An emergency stop button sits in each side of our cargo robot. It must be easy to hit, yet not be caught by door frames. Your part is the recess behind the side panel that carries it.

Datum: the button's axis, at the inner face of the 2 mm panel.

- Button: standard 22.3 mm panel hole, collar 52 mm in diameter, 33 mm high above its seat. It may stand at most 15 mm out of the panel.
- Panel opening: 70 mm high, with a half-round rear end about the axis. Forward it runs out to the edge of the next skin, which is curved and lies 39 to 50 mm ahead of the axis. No gap into the robot may show there.
- The panel can take studs on its inner face.

People hit the button with the flat of the hand, anywhere on its head. Indoor use, wiped with disinfectant. Black, good to look at. Two per robot, 1,000 a year.

This is a visible, rounded, deep shape, needed a thousand times a year. Sheet metal would need welded corners, so it is injection moulded in black ABS with an even 2.5 mm wall.

The recess is 20 mm deep. With the 2 mm panel, the button's head stands 33 − 22 = 11 mm out. Its outline repeats the panel opening: 35 mm radius at the rear and 70 mm high. Forward it runs to 53 mm, so its front wall hides behind the next skin's edge even where that lies 50 mm ahead.

A flange of 109 × 83 mm lies against the panel. Two ears widen it to 100 mm, so that four M4 studs can stand all round the button. A blow on any side of the head then pulls on studs near it and doesn't pry the flange off.

The walls have 3° of draft and every hole points along the pull, so the mould needs no slides. Rounded inner corners wipe clean.

The part in build123d (millimetres):

```python
"""Stop cup. The recess behind the side panel in which a stop button sits."""

from build123d import *

CLEAR = {3: 3.4, 4: 4.5, 5: 5.5, 6: 6.6, 8: 9, 10: 11, 12: 13}  # clearance holes, ISO 273


def grid(xs, ys, z=0):
    return [Pos(x, y, z) for x in xs for y in ys]


def pair(half):
    return -half, half


def lifted(places, height):
    return [place * Pos(0, 0, height) for place in places]


RECESS_H = 70
RECESS_DEPTH = 20
RECESS_AHEAD = 53
CUP_WALL = 2.5
STOP_HOLE = 22.3  # IEC 60947-5-1 panel hole
CUP_EAR_X, CUP_EAR_Y = 18, 44
CUP_STUDS = grid([-38], pair(30)) + grid([CUP_EAR_X], pair(CUP_EAR_Y))  # all round the button, to take a blow of the hand


def oblong(length, width, radius=0, place=Pos()):
    """A rectangle about a place, with round corners, or round ends if the radius is half its width."""
    with BuildSketch(Plane(place)) as sketch:
        if 2 * radius == min(length, width):
            SlotOverall(max(length, width), 2 * radius, rotation=90 * (width > length))
        elif radius:
            RectangleRounded(length, width, radius)
        else:
            Rectangle(length, width)
    return sketch.sketch


def discs(places, d):
    with BuildSketch(*[Plane(place) for place in places]) as sketch:
        Circle(d / 2)
    return sketch.sketch


def holes(places, d, depth, above=0.5):
    extrude(discs(lifted(places, above), d), -depth - above, mode=Mode.SUBTRACT)


def cup_section(grow):
    half = RECESS_H / 2 + grow
    with BuildSketch() as sketch:
        with BuildLine():
            ThreePointArc((0, half), (-half, 0), (0, -half))
            FilletPolyline((0, -half), (RECESS_AHEAD + grow, -half), (RECESS_AHEAD + grow, half), (0, half), radius=6 + grow)
        make_face()
    return sketch.sketch


with BuildPart() as cup:
    extrude(oblong(109, 83, 6, Pos(4.5, 0)), -CUP_WALL, taper=2)
    extrude(oblong(22, 2 * CUP_EAR_Y + 12, 6, Pos(CUP_EAR_X, 0)), -CUP_WALL, taper=2)
    extrude(cup_section(CUP_WALL), -RECESS_DEPTH - CUP_WALL, taper=3)
    fillet(cup.edges().group_by(Axis.Z)[0], 2 + CUP_WALL)
    fillet(cup.faces().filter_by(Plane.XY).sort_by(Axis.Z)[1].inner_wires()[0].edges(), 1)
    extrude(cup_section(0), -RECESS_DEPTH, taper=3, mode=Mode.SUBTRACT)
    fillet(cup.faces().filter_by(Plane.XY).sort_by(Axis.Z)[1].edges(), 2)
    holes([Pos(0, 0, -RECESS_DEPTH)], STOP_HOLE, 4)
    holes(CUP_STUDS, CLEAR[4], 4)

result = cup.part
```
